This is the outdoor insulator for a transformer's neutral terminal, class 1 kV and 630 A, 500 a year. It keeps a live copper stem, 20 across, away from the earthed cover, in rain and dirt.

Take the cover's top as zero. The plate is 6 thick with a 45 hole. A rubber gasket, 70 across with a 45 bore, lies on it and is squeezed to 4. Under the cover an insulating cup surrounds the hole, with a pressboard washer, 2 thick with a 44 bore, between it and the plate. The cup is 46 wide inside and its floor is at -24. The insulator has to reach into that cup without touching it.

On top go a rubber seal, 27 across, and round it a hard ring, 33 inside and 40 outside, under a cap 44 across. A nut on the stem draws all this together with about 7 kN. The next bushing's edge is 89 from the axis.

Porcelain stands sun, rain and surface leakage for decades, and takes the clamping force in compression. The body is round, so it is turned in the green, then glazed and fired. Firing shrinks it unevenly, hence 1 mm of play a side: a 22 bore on the stem and a 43 spigot in the hole. In the washer the spigot has only 0.5 a side, but the washer slips on from below before it is clamped, and follows the spigot. That makes up for the spigot's place, not for its size: one that fires to more than 44 still passes the hole, but not the washer. The washer's bore must be opened to 45, like the hole.

The spigot reaches 24 below the seat, into the cup, and ends 4 above its floor. No force can arrive there, and the path from stem to plate has to go round its lip.

The foot is 76 across and covers the gasket. From it a cone leads up to a 44 neck, as wide as the cap. A shed, also 76 across, keeps a dry band beneath it and brings the outer surface path to about 89 over a height of 54. Its top falls at 22°, so water runs off.

The top's edge leans out from the waist below it, so its rounding takes the flat back to 36.3. The ring bears on it from 33 to 36.3: 7 kN / 180 mm² = 39 MPa, still far below what porcelain stands in compression. Outer edges are rounded by 2 or 3 against chipping.

The part in OpenSCAD (millimetres):

```openscad
// Neutral porcelain. z = 0 is its seat on the squeezed gasket, 4 above the cover's top.

$fn = 180;

GLAZE_R = 2;  // the spigot's end, and the shed's lower edge
BEAD_R = 3;  // the edges of foot and top, and the shed's upper edge and root
ROOT_R = 6;  // where the cone meets the neck
SHED_T = 5;  // the shed's rim
SHED_SLOPE = 22;  // the fall of its top in degrees
PORCELAIN_PLAY = 1;  // on each side, to stem and cover
WAIST = 1.5;  // between shed and bead
SPIGOT_L = 24;
N_HOLE = 45;
N_STEM = 20;
N_H = 54;
N_BASE_D = 76;
N_BASE_H = 14;
N_NECK_D = 44;
N_NECK_Z = 27;
N_SHED_D = 76;
N_SHED_Z = 36;

function xy(p) = [p.x, p.y];
function unit(v) = v / norm(v);

// The arc of radius r that rounds corner p between its neighbours a and b.
function rounded(a, p, b, r) =
    let (
        u = unit(a - p),
        v = unit(b - p),
        half = acos(u * v) / 2,
        centre = p + unit(u + v) * r / sin(half),
        from = p + u * r / tan(half) - centre,
        start = atan2(from.y, from.x),
        sweep = sign(cross(p - a, b - p)) * (180 - 2 * half),
        steps = max(2, ceil($fn * abs(sweep) / 360))
    )
    [for (i = [0 : steps]) centre + r * [cos(start + sweep * i / steps), sin(start + sweep * i / steps)]];

// A closed outline; a third number rounds that corner.
module outline(points) {
    n = len(points);
    polygon([
        for (i = [0 : n - 1])
            let (p = points[i])
            each len(p) == 3
                ? rounded(xy(points[(i + n - 1) % n]), xy(p), xy(points[(i + 1) % n]), p[2])
                : [p]
    ]);
}

// A round piece from its half section (r, z).
module turned(points) {
    rotate_extrude() outline(points);
}

// How far a drafted wall leans in over this height.
function lean(height, angle) = height * tan(angle);

// Half section of a shed whose underside lies at z: out from the neck to its rim, and up its slope to the radius top.
function shed(z, neck, rim, top, blend, thickness = SHED_T, slope = SHED_SLOPE, root = ROOT_R) = [
    [neck, z, root],
    [rim, z, GLAZE_R],
    [rim, z + thickness, BEAD_R],
    [top, z + thickness + lean(rim - top, slope), blend]
];

hole = N_HOLE;
stem = N_STEM;
base_d = N_BASE_D;
base_h = N_BASE_H;
neck_d = N_NECK_D;
neck_z = N_NECK_Z;
shed_d = N_SHED_D;
shed_z = N_SHED_Z;
height = N_H;

spigot = hole / 2 - PORCELAIN_PLAY;
bore = stem / 2 + PORCELAIN_PLAY;
base = base_d / 2;
neck = neck_d / 2;
foot = [
    [bore, -SPIGOT_L],
    [spigot, -SPIGOT_L, GLAZE_R],
    [spigot, 0],
    [base, 0, BEAD_R],
    [base, base_h, BEAD_R],
    [neck, neck_z, ROOT_R]
];

turned(concat(
    foot,
    shed(shed_z, neck, shed_d / 2, neck - WAIST, WAIST, root = BEAD_R),
    [[neck, height, BEAD_R], [bore, height]]
));
```
